A multirotor aircraft has six level arms that run out from a hub. A tubular ring ties them together so that they can't swing sideways. This part is the joint where an arm's sleeve crosses the ring.

- Sleeve: aluminium 6061 tube, 84 mm outside, running radially and level through the ring's centre line. It must pass through unbroken, because it carries the lift.
- Ring: six arcs of 6061 tube, 95 mm outside with a 1 mm wall, on a centre-line radius of 820 mm. The sleeves are 60° apart.
- The arcs can be cut to start anywhere up to 6° either side of the sleeve's axis.
- Load: up to 41 N m about the vertical when one of an arm's two motors is dead. The rotors also twist each arm, and with it the sleeve, about its own axis by up to 250 N m, twice a turn.
- Outdoor use over fresh water.
- 120 a year.

The sleeve has to stay whole, so the ring is what gets pierced. A hole in a curved, 1 mm arc would be awkward to mill and would leave little to weld to. I use a short straight piece of 95 mm tube with a 1.5 mm wall, in 6061-T6 so that it welds to both neighbours.

It is 120 mm long on its axis. At a radius of 820 mm that spans 4.2° each side, so both ends are sawn to a 4.2° mitre and meet the arcs squarely. The cross hole is 84.4 mm, which leaves 0.2 mm all round the sleeve for fit-up. It is milled from both sides.

The hole takes most of the tube's height. What carries the ring past it is a strip about 44 mm wide above and another below, which is why the wall is thicker than the arcs'. At least 14 mm of tube remains between the hole and each mitre, so the welds stay apart.

The twist is the load to watch. If the ring took all 250 N m, 125 N m would bend it on each side of the sleeve. The two strips alone have a section modulus of about 5400 mm³, so they would bear 23 MPa, twice a turn. Sound 6061-T6 endures that, but metal beside a weld endures only a fraction of what sound metal does. The node isn't shown to last: a welded node with its sleeve and arcs must outlast this twist on a rig before anyone flies on it.

Once welded, the ring is a closed tube, and without a vent the heated air would blow through the last weld. I ask the arcs' designer for a 3 mm vent hole in the underside of one arc, half way between two nodes, drilled before welding. One is enough, because air can pass each sleeve through the 4 mm gaps above and below it. The hole lies far from the welds, in sound metal: 125 N m would make 18 MPa in the arc and about 55 MPa at the hole's edge, where sound 6061-T6 endures some 95.

The model, in CadQuery:

```python
"""Ring node. A straight length of the ring, mitred at both ends, that the sleeve (SPOKE_D) passes through.
The origin is where the sleeve's axis crosses the node's, 817.8 mm from the hub's centre, which lies toward -x; z is up."""

import math
import cadquery as cq

SPOKE_D = 84
RING_R = 820
RING_D = 95
NODE_LONG, NODE_WALL, NODE_BORE = 120, 1.5, SPOKE_D + 0.4
NODE_ANGLE = math.degrees(math.asin(NODE_LONG / 2 / RING_R))
NODE_R = RING_R * math.cos(math.radians(NODE_ANGLE))

wedge = (
    cq.Workplane("XY")
    .polyline([(-NODE_R, 0), (NODE_R, -NODE_LONG), (NODE_R, NODE_LONG)])
    .close()
    .extrude(RING_D, both=True)
)
bore = cq.Workplane("YZ").circle(NODE_BORE / 2).extrude(RING_D, both=True)

result = (
    cq.Workplane("XZ")
    .circle(RING_D / 2)
    .circle(RING_D / 2 - NODE_WALL)
    .extrude(NODE_LONG, both=True)
    .intersect(wedge)
    .cut(bore)
)
```
